The crossbar of a helping-hands stand carries a clip arm at each end. Two sliders run on it, one fixing it to the stand and one carrying a lens. Each slider takes up 10.5 mm of its length, has a 5.7 mm bore, and is locked by an M3 screw that presses on the bar. The sliders must go on over the finished ends, and need at least 60 mm of travel between them.

At each end, two plates 4.0 mm apart grip a ball in seats of 5.4 mm spherical diameter. Their rounded ends reach 5 mm inward from the ball's centre, and they must lean at least 8 degrees. Beyond each ball's centre the arm adds 70.5 mm to the clip's nose; the noses must reach at least 220 mm apart. A pushed arm slips at 0.23 N m at most. Yearly need: 100,000.

One bar with its balls turned from the solid is cheapest, provided the sliders can pass the balls. So the balls, at 5.4 mm, are a little smaller than the bar, at 5.5 mm, and both go through the 5.7 mm bores with 0.2 mm or more to spare.

The reach alone needs 79 mm between ball centres. I make it 106 mm, which gives 247 mm between noses. The plain part is then 93 mm long, and after two sliders 72 mm of travel remains.

Each neck is 2.5 mm thick with 1 mm blends, ending 6 mm from the ball's centre, just clear of the plates' ends. It allows about 9 degrees of lean and carries at most about 150 MPa when the ball slips. The gap between ball and shoulder is also wide enough for a turning tool.

The material is bright free-cutting steel bar, used at its stock diameter so that the long middle needs no turning, then nickel plated.

The model, in CadQuery:

```python
"""Crossbar."""

from math import sqrt
import cadquery as cq

BALL_D, NECK_D, NECK_L, NECK_R, EDGE = 5.4, 2.5, 6, 1, 0.4
BAR_D, BAR_L = 5.5, 106  # between the centres of its balls

neck, blend_r = NECK_D / 2, NECK_D / 2 + NECK_R
blend_z = sqrt((BALL_D / 2 + NECK_R) ** 2 - blend_r**2)

# Where the ball runs into the blend of its neck
ratio = (BALL_D / 2) / (BALL_D / 2 + NECK_R)
ball_z, ball_r = blend_z * ratio, blend_r * ratio

# Half outline (z, r) from pole to pole, turned about the bar's axis
result = (
    cq.Workplane("ZX")
    .moveTo(-BALL_D / 2, 0)
    .threePointArc((0, BALL_D / 2), (ball_z, ball_r))
    .tangentArcPoint((blend_z, neck), relative=False)
    .lineTo(NECK_L - NECK_R, neck)
    .tangentArcPoint((NECK_L, blend_r), relative=False)
    .lineTo(NECK_L, BAR_D / 2 - EDGE)
    .lineTo(NECK_L + EDGE, BAR_D / 2)
    .lineTo(BAR_L - NECK_L - EDGE, BAR_D / 2)
    .lineTo(BAR_L - NECK_L, BAR_D / 2 - EDGE)
    .lineTo(BAR_L - NECK_L, blend_r)
    .tangentArcPoint((BAR_L - NECK_L + NECK_R, neck), relative=False)
    .lineTo(BAR_L - blend_z, neck)
    .tangentArcPoint((BAR_L - ball_z, ball_r), relative=False)
    .threePointArc((BAR_L, BALL_D / 2), (BAR_L + BALL_D / 2, 0))
    .close()
    .revolve(360, (0, 0), (1, 0))
)
```
